The operator's controls on an outdoor carrier sit on one panel, on the sloping rear of the hull. It covers an opening and must seal against rain with a foam gasket.

Datum: the panel's centre, x along it.

- Hull opening: 198 x 34 mm.
- M5 nuts at x = 0 and ±104 mm, y = ±26 mm. Their pilots stand 2 mm out of the hull, and the panel seats on them.
- Free area round the centre: 300 x 100 mm.
- Battery gauge: body 54 x 30 mm, bezel 58 x 34 mm, snaps in.
- Two push buttons: 19 mm thread, 22 mm head.
- Emergency stop: 22 mm thread, 32 mm head; its contacts behind are 38 mm wide and 30 mm high. It is struck hard, with gloves on, and must not be confused with the buttons.
- All devices are fitted before the panel goes on.
- 60 a year.

Everything behind the panel has to pass a slot only 34 mm high, so the devices stand in one row on the centreline.

The stop goes at one end, at x = 78 mm. Its contacts then reach to x = 97, inside the opening's end at 99. The nearest screws are 26 mm further out, and a blow goes into the hull's nuts, not the panel's middle. The buttons follow at 32 and −4 mm. That leaves 19 mm between the stop's head and the next button. The gauge fills the other end at −61 mm.

The panel is 5052-H32 aluminium, 2 mm thick, cut by laser and powder coated. At 228 x 66 mm it overlaps the opening by 15 mm at the ends and 16 mm above and below, which gives the gasket its land.

The cut-outs have a little play: 54.4 x 30.4 mm for the gauge, 19.2 mm for the buttons and 22.3 mm for the stop. The six screw holes are 5.5 mm.

The part in CadQuery (millimetres):

```python
"""Control panel."""

import cadquery as cq

CLEAR = {3: 3.4, 4: 4.5, 5: 5.5, 6: 6.6, 8: 9, 10: 11, 16: 17.5}  # ISO 273 clearance holes
PANEL_W = 228
PANEL_H = 66
PANEL_T = 2
PANEL_PITCH = (104, 52)
GAUGE_X, BUTTON_X, STOP_X = -61, (-4, 32), 78
GAUGE_W = 58
GAUGE_H = 34
GAUGE_LIP = 2
BUTTON_THREAD = 19
STOP_THREAD = 22
PANEL_SCREWS = [(k * PANEL_PITCH[0], way * PANEL_PITCH[1] / 2) for k in (-1, 0, 1) for way in (-1, 1)]

result = (
    cq.Workplane("XY")
    .rect(PANEL_W, PANEL_H)
    .extrude(PANEL_T)
    .edges("|Z")
    .fillet(4)
    .faces(">Z")
    .workplane(origin=(0, 0, 0))
    .pushPoints(PANEL_SCREWS)
    .hole(CLEAR[5])
    .pushPoints([(GAUGE_X, 0)])
    .rect(GAUGE_W - 2 * GAUGE_LIP + 0.4, GAUGE_H - 2 * GAUGE_LIP + 0.4)
    .cutThruAll()
    .pushPoints([(x, 0) for x in BUTTON_X])
    .hole(BUTTON_THREAD + 0.2)
    .pushPoints([(STOP_X, 0)])
    .hole(STOP_THREAD + 0.3)  # IEC 60947-5-1 cut-out
)
```
